Each end of a milling machine's table pulls a telescopic cover along. We need the piece that joins the cover's largest box to the table, one pattern for front and rear, 300 a year.

Heights are from the top of the rails, widths from the centreline.

- Table end: M6 threads 67 mm either side, 57.5 mm up. The table's top is at 88.5 mm and must stay clear.
- Box: 385 mm wide outside, its roof 52 mm up, its skirts 20 mm below. The piece closes its end.
- Two sliders run on the rails at 143 mm either side, each held by M4 screws 28 mm apart, 25 mm up.
- The piece travels over the ribs under the rails, which reach 160.5 mm out, and at the rear over a motor bracket 126 mm wide and 28.5 mm high.
- At the front the table's 4 mm oil tube comes out beneath the piece, 33 mm from the centreline, its top 31 mm up.

Coolant and chips reach it.

A flat plate with a cut-out is enough, so it is laser-cut from 2 mm 304 and needs no bending. Being stainless, it can be welded to a stainless box.

It is 393 mm wide, 4 mm more than the box on each side, which leaves a ledge for the weld. It reaches from the skirts' lower edge to 66 mm up, well below the table's top.

The M6 holes lie 5.5 mm above the box's roof, so a 10 mm screw head just clears it. That gap is 0.5 mm, too little for a weld bead, so the roof stays unwelded for 10 mm to either side of each hole.

The lower edge is an arch. Its legs start 172.5 mm out, 12 mm clear of the ribs. Between them the edge is 20 mm above the rails, just under the slider screws. Over the middle 200 mm it steps up to 34 mm and passes the motor bracket with 5.5 mm to spare. The front end needs the step too, for the oil tube, which has 3 mm to spare under it. So one pattern serves both.

CAD program (build123d, mm):

```python
"""Cover flange: x from the centreline, y up from the skirts' lower edge, which is 20 below the top of the rails, z from the table toward the box."""

from dataclasses import dataclass
from math import radians, tan
from build123d import *

PITCH = {3: 0.5, 4: 0.7, 5: 0.8, 6: 1, 8: 1.25, 12: 1.75, 16: 2}
TAP_DRILL = {3: 2.5, 4: 3.3, 5: 4.2, 6: 5, 8: 6.8, 12: 10.2, 16: 14}
CLEARANCE = {3: 3.4, 4: 4.5, 5: 5.5, 6: 6.6, 8: 9, 12: 13.5}
DRILL_POINT = 118
RAIL_H = 17.5
RAIL_PITCH = 60
GUIDE_H = 30
NUT_FLANGE_T = 10
HOUSING_L = 60
Y_HOUSING = (6, 56)
LONG_BUFFER_L = 40
SHORT_BUFFER_L = 25
COVER_HOLE_PITCH, COVER_HOLE_Z = 134, 45
COVER_FLANGE_T, COVER_FLANGE_W, COVER_FLANGE_H, COVER_ARCH_W, COVER_ARCH_H = 2, 393, 86, 345, 40
MOTOR_ARCH_W, MOTOR_ARCH_H = 200, 54  # the rear cover's flange passes over the motor bracket
SLIDER_H = 30
SLIDER_HOLES = 28
SLIDER_HOLE_Z = 45
SLIDER_UP = 5
OUTLET_PITCH = 16
MANIFOLD_END = 18
OUTLET_COUNT = {"Y": 5, "X": 6, "Z": 4}  # one for each carriage and nut; the Z nut is fed from the saddle


@dataclass(frozen=True)
class Way:
    """One axis. In its plane, x runs along the rails toward the motor seat and z rises from the rail seats."""

    name: str
    plane: Plane
    rail_y: float  # half the distance between the rails
    rail_ends: tuple
    rail_holes: tuple
    wedges: tuple
    wedge_side: int  # 1: outside the rails, -1: between them
    carriage_x: float  # half the distance between the carriages
    screw_z: float
    lead: float
    fixed: float  # inner faces of the two supports
    floating: float
    nut_x: float  # the middle of the nut housing's seat, from the middle of the carriages
    here: float  # where the middle of the carriages stands
    housing: tuple = (-HOUSING_L / 2, HOUSING_L / 2)  # its back and its flange face, from the middle of its seat

    @property
    def deck(self):
        """The plane of the carriages' tops."""
        return Location(self.plane) * Pos(self.here, 0, GUIDE_H)

    @property
    def travel(self):
        back, face = (self.here + self.nut_x + end for end in self.housing)
        return [self.floating + SHORT_BUFFER_L - back, self.fixed - NUT_FLANGE_T - LONG_BUFFER_L - face]

    @property
    def outlets(self):
        """Where the metering units stand along its oil manifold."""
        count = OUTLET_COUNT[self.name]
        return [OUTLET_PITCH * (k - (count - 1) / 2) for k in range(count)]

    @property
    def manifold_end(self):
        return self.outlets[-1] + MANIFOLD_END

    @property
    def manifold_ears(self):
        return [s * (self.outlets[-1] + MANIFOLD_END / 2) for s in SIDES]

    def across(self, side, out):
        """The y of a line that lies so far from a rail's middle toward its wedges."""
        return side * (self.rail_y + self.wedge_side * out)


def row(first, count):
    return tuple(first + RAIL_PITCH * k for k in range(count))


SIDES = (-1, 1)
Y_SEAT = 542
Y = Way("Y", Plane((0, 0, Y_SEAT), (0, 1, 0), (0, 0, 1)), 143, (-543, 237), row(-513, 13), row(-525, 13), -1, 84, 0, 10, 99, -436, 0, -275, Y_HOUSING)
EAST, WEST, NORTH, SOUTH, UP, DOWN = (Vector(v) for v in ((1, 0, 0), (-1, 0, 0), (0, 1, 0), (0, -1, 0), (0, 0, 1), (0, 0, -1)))
ON_FLOOR, HANGING = (Align.CENTER, Align.CENTER, Align.MIN), (Align.CENTER, Align.CENTER, Align.MAX)


@dataclass(frozen=True)
class Holes:
    """Like holes whose mouths look along up. kind: drill, sunk (ends in the drill's point), flat (a counterbore), ream or tap."""

    name: str
    kind: str
    d: float
    depth: float
    up: Vector
    spots: list
    run_out: float = 3  # pitches of drilled hole beyond a thread

    @property
    def drilled(self):
        """Diameter and full depth of the drilled hole."""
        if self.kind == "tap":
            return TAP_DRILL[self.d], self.depth + self.run_out * PITCH[self.d]
        return (self.d - 0.2, self.depth + 1.5) if self.kind == "ream" else (self.d, self.depth)


def prism(plane, points, start, end, r=0, draft=0, mode=Mode.ADD):
    with BuildSketch(plane.offset(start)) as outline:
        if sum(p[0] * q[1] - p[1] * q[0] for p, q in zip(points, points[1:] + points[:1])) < 0:
            points = points[::-1]
        Polygon(*points, align=None)
        if r:
            fillet(outline.vertices(), r)
    extrude(outline.sketch, end - start, taper=draft, mode=mode)


def rod(at, way, d, length, mode=Mode.ADD):
    with Locations(Plane(at, z_dir=way)):
        Cylinder(d / 2, length, align=ON_FLOOR, mode=mode)


def drill(*sets):
    cuts = []
    for holes in sets:
        with BuildPart(mode=Mode.PRIVATE) as hole:
            rod((0, 0, 1), DOWN, holes.d, holes.depth + 1)
            rod((0, 0, 1), DOWN, holes.drilled[0], holes.drilled[1] + 1)
            if holes.kind == "sunk":
                with Locations((0, 0, -holes.depth)):
                    Cone(0, holes.d / 2, holes.d / 2 / tan(radians(DRILL_POINT / 2)), align=HANGING)
        cuts += [Location(Plane(spot, z_dir=holes.up)) * hole.part for spot in holes.spots]
    add(cuts, mode=Mode.SUBTRACT)


SLIDER_SPOTS = [(s * Y.rail_y + t * SLIDER_HOLES / 2, SLIDER_HOLE_Z) for s in SIDES for t in SIDES]
COVER_FLANGE_R = 3
HALF_FLANGE = [
    (COVER_FLANGE_W / 2, COVER_FLANGE_H), (COVER_FLANGE_W / 2, 0), (COVER_ARCH_W / 2, 0),
    (COVER_ARCH_W / 2, COVER_ARCH_H), (MOTOR_ARCH_W / 2, COVER_ARCH_H), (MOTOR_ARCH_W / 2, MOTOR_ARCH_H),
]
COVER_FLANGE_OUTLINE = [(-COVER_FLANGE_W / 2, COVER_FLANGE_H), *HALF_FLANGE, *[(-x, y) for x, y in HALF_FLANGE[:0:-1]]]
SLIDER_SOLE = SLIDER_HOLE_Z + SLIDER_UP - SLIDER_H
COVER_FIXING_SPOTS = [(s * COVER_HOLE_PITCH / 2, SLIDER_SOLE + GUIDE_H - RAIL_H + COVER_HOLE_Z) for s in SIDES]

with BuildPart() as flange:
    prism(Plane.XY, COVER_FLANGE_OUTLINE, 0, COVER_FLANGE_T, r=COVER_FLANGE_R)
    for spots, m in ((SLIDER_SPOTS, 4), (COVER_FIXING_SPOTS, 6)):
        drill(Holes("screws", "drill", CLEARANCE[m], COVER_FLANGE_T, UP, [(x, y, COVER_FLANGE_T) for x, y in spots]))

result = flange.part
```
